This cap closes the dry housing of an underwater gripper at 300 m and holds its spindle motor, 22 mm across and 41 mm long, whose shaft leaves through a 10 × 16 × 3 seal. From the plane where the gripper's plastic body sits, the housing's rim lies 3 mm behind, 64 mm in bore, widened to 64.8 mm over the first 7 mm, and 76 mm outside, with four radial M3 holes 8 mm behind and its floor 31 mm behind; a circuit board that hangs from the cap on two M2.5 spacers 39 mm apart takes 13.3 mm of that depth. Ahead, the body has a 28 mm bore and four M4 screws at ±7 and ±23 mm, and a travelling nut comes as near as 40.9 mm; the spindle pulls or pushes the motor with 905 N, and 24 caps are needed a year.

The motor is longer than the housing can swallow, so the cap grows a snout that carries it forward into the body. Cap and snout are turned from one 6061-T6 bar, which keeps motor, seal and body on one axis.

The snout ends 39 mm ahead, just short of the nut. Its wall is 1.65 mm: 3 × 12.7 / 1.65 = 23 MPa at depth. When the fingers close, the spindle pulls the motor against a shoulder behind the seal; an M24 × 1 thread at the back takes a ring nut for the push.

Sea pressure presses the cap inward with 3 × π × 32² = 9.7 kN. A 3 mm flange rests on the housing's rim and takes it, so the four M3 screws have only the hand's own loads to carry.

The plug is 15 mm thick, which leaves the board its room and the M4 threads 8.5 mm without breaking through. A 28 mm land centres the body, and blind holes from the dry side save weight. One M4 hole beside the body goes right through: it lets the air out as the cap slides in, and a screw with an O-ring must close it before the gripper dives.

The model, in build123d:

```python
"""Grip cap. Closes the housing; its snout holds the spindle motor and the shaft seal.
z runs toward the nut, and the gripper's body sits at z = 36 (GRIP_BASE)."""

from collections import namedtuple
from dataclasses import dataclass
from functools import cache
from math import cos, radians, sin, tan
from build123d import *

GRIP_D, GRIP_CAP, GRIP_BASE, GRIP_SNOUT = 76, 21, 36, 75   # flange diameter; then z of the plug's dry face, the body's seat and the snout's end
GRIP_SCREWS = [(x, y) for x in (-7, 7) for y in (-23, 23)]
SPINDLE_TRACK, SPINDLE_SEAL, SPINDLE_SEAL_Z = 10, 16, 70.5
SLIP = 0.04
BEARING_Z = 6.5
GROOVE_DEEP = 1.2
GROOVE_W = 2.1
STEP = 0.4
END_TURNS = 3
SHIELD_T = 2
DISC_T = 1.5
BRAKE_L = 4
POST_R = 19.5
POSTS = (45, 225)


@dataclass(frozen=True)
class Cartridge:
    """Sizes of a joint drive. The cap uses only its bore and lock angles, which the gripper's housing shares."""
    size: int
    bore: float          # of the link that takes it
    flange: float
    hub: float
    hub_pcd: float
    hub_screw: int
    bearing: tuple       # crossed rollers: bore, outside, width
    gear: float          # outside of the circular spline
    gear_w: float
    gear_pcd: float
    cup: float           # outside of the flexspline
    cup_l: float
    cup_bore: float
    cup_pcd: float
    cup_screw: int
    cup_pin_pcd: float
    locks: int           # radial screws that hold it in its link
    screws: int          # through the circular spline
    gear_pins: tuple     # angles of the dowels beside them
    gear_pin_l: int
    ratio: int
    rows: int = 1        # output bearings, side by side

    @property
    def tag(self): return f"{self.size}{' long' * (self.rows - 1)}"
    @property
    def bearing_end(self): return BEARING_Z + self.rows * self.bearing[2]
    @property
    def nose_end(self): return self.bearing_end - 1.5
    @property
    def cup_z(self): return self.bearing_end + DISC_T
    @property
    def cup_screw_l(self): return 2 * self.cup_screw + 2
    @property
    def gear_end(self): return self.cup_z + self.cup_l + 0.5
    @property
    def gear_pin_z(self): return self.gear_end - 0.2 - self.gear_pin_l
    @property
    def case_z(self): return self.gear_end + SHIELD_T
    @property
    def lock_angles(self): return [k * 360 / self.locks for k in range(self.locks)]
    @property
    def gear_angles(self): return [(k + 0.5) * 360 / self.screws for k in range(self.screws)]

    def tail(self, stack): return self.case_z + case_length(stack) + BRAKE_L


def case_length(stack):
    return stack + 2 * END_TURNS + 4


SIZE17 = Cartridge(17, 64, 66.8, 40, 26, 4, (25, 41, 8), 60, 6.5, 54, 43, 12.5, 11, 19.5, 4, 21, 4, 8, (45, 225), 20, 100)
PITCH = {2: 0.4, 2.5: 0.45, 3: 0.5, 4: 0.7, 5: 0.8, 6: 1, 8: 1.25, 10: 1.5, 14: 1.5}  # coarse, but for M14
CUT = Mode.SUBTRACT
Z = Vector(0, 0, 1)
Bore = namedtuple("Bore", "at along d depth through tap tap_depth sink counter ream", defaults=(False, 0, 0, 0, None, False))


def polar(r, angle, z=0.0):
    return Vector(r * cos(radians(angle)), r * sin(radians(angle)), z)


def frame(origin, z, x=None):
    return Plane(origin=origin, z_dir=z, x_dir=x).location


def outline(points, plane=Plane.XY):
    """A closed sketch through corners (u, v); a third number rounds the corner, or chamfers it if negative."""
    corners = []
    for before, here, after in zip(points[-1:] + points[:-1], points, points[1:] + points[:1]):
        p, size = Vector(*here[:2]), here[2] if len(here) > 2 else 0
        a, b = (Vector(*before[:2]) - p).normalized(), (Vector(*after[:2]) - p).normalized()
        half = radians(a.get_angle(b)) / 2
        back = size / tan(half) if size > 0 else -size
        middle = p + (a + b).normalized() * (size / sin(half) - size) if size > 0 else None
        corners.append((p + a * back, middle, p + b * back))
    with BuildSketch(plane) as sketch:
        with BuildLine():
            for (start, middle, end), following in zip(corners, corners[1:] + corners[:1]):
                if middle is not None:
                    ThreePointArc(start, middle, end)
                elif (end - start).length > 1e-6:
                    Line(start, end)
                if (following[0] - end).length > 1e-6:
                    Line(end, following[0])
        make_face()
    return sketch.sketch


def section(points):
    """Half the section of a turned piece, as (radius, z) corners."""
    return outline(points, Plane.XZ)


def groove(r, z, deep=GROOVE_DEEP, wide=GROOVE_W):
    """Corners of an O-ring groove in a spigot of radius r, in the order of rising z."""
    floor = r + SLIP / 2 - deep
    return [(r, z), (floor, z), (floor, z + wide), (r, z + wide)]


def tapped(at, along, m, deep, through=False):
    return Bore(Vector(at), Vector(along), round(m - PITCH[m], 2), deep if through else deep + 1.6 * PITCH[m], through, m, deep)


def plain(at, along, d, deep, through=True, ream=False):
    return Bore(Vector(at), Vector(along), d, deep, through, ream=ream)


def drilled(blank, holes):
    """The blank with its holes; both are kept as attributes of the part."""
    cutters = []
    for h in holes:
        r = h.d / 2
        if h.tap:
            side = [(h.tap / 2, 0), (h.tap / 2, h.tap_depth)] + ([] if h.through else [(r, h.tap_depth), (r, h.depth)])
        elif h.sink:
            side = [(h.sink / 2, 0), (r, h.sink / 2 - r), (r, h.depth)]
        elif h.counter:
            side = [(h.counter[0] / 2, 0), (h.counter[0] / 2, h.counter[1]), (r, h.counter[1]), (r, h.depth)]
        else:
            side = [(r, 0), (r, h.depth)]
        cutters.append(drill_shape((*side, (0, h.depth + (0 if h.through else 0.6 * r)), (0, 0))).moved(frame(h.at, h.along)))
    with BuildPart() as p:
        add(blank)
        add(cutters, mode=CUT)
    part = p.part
    part.blank, part.holes = blank, holes
    return part


@cache
def drill_shape(points):
    with BuildPart() as p:
        revolve(section(list(points)), Axis.Z)
    return p.part.solid()


GRIP_LOCK, GRIP_MOTOR, GRIP_VENT = 28, (27, 68), (23, 11)

r, (back, front) = (SIZE17.bore - SLIP) / 2, GRIP_MOTOR
with BuildPart() as p:
    revolve(section([(12, GRIP_CAP, -0.5), (r, GRIP_CAP, -0.5), *groove(r, GRIP_CAP + 1.5), (r, GRIP_LOCK - 2.5), (r + STEP, GRIP_LOCK - 1.8), (r + STEP, GRIP_BASE - 3),
                     (GRIP_D / 2, GRIP_BASE - 3), (GRIP_D / 2, GRIP_BASE, -1.5), (14 - SLIP / 2, GRIP_BASE), (14 - SLIP / 2, GRIP_BASE + 5), (12.7, GRIP_BASE + 5), (12.7, GRIP_SNOUT, -1),
                     (SPINDLE_SEAL / 2, GRIP_SNOUT, -0.5), (SPINDLE_SEAL / 2, SPINDLE_SEAL_Z), (SPINDLE_TRACK / 2 + 0.15, SPINDLE_SEAL_Z), (SPINDLE_TRACK / 2 + 0.15, front), (11.05, front),
                     (11.05, back + 2), (12.3, back + 2), (12.3, back), (12, back)]), Axis.Z)

result = drilled(p.part, [tapped(polar(SIZE17.bore / 2 + STEP, a, GRIP_LOCK), polar(-1, a), 3, 6) for a in SIZE17.lock_angles]
               + [tapped((x, y, GRIP_BASE), -Z, 4, 8.5) for x, y in GRIP_SCREWS] + [tapped(polar(POST_R, -a, GRIP_CAP), Z, 2.5, 5.5) for a in POSTS]
               + [tapped((*GRIP_VENT, GRIP_BASE), -Z, 4, GRIP_BASE - GRIP_CAP, True)] + [plain(polar(21.5, a, GRIP_CAP), Z, 10, 8, False) for a in (-16, 48, 163, 197, 228)])  # for weight
```
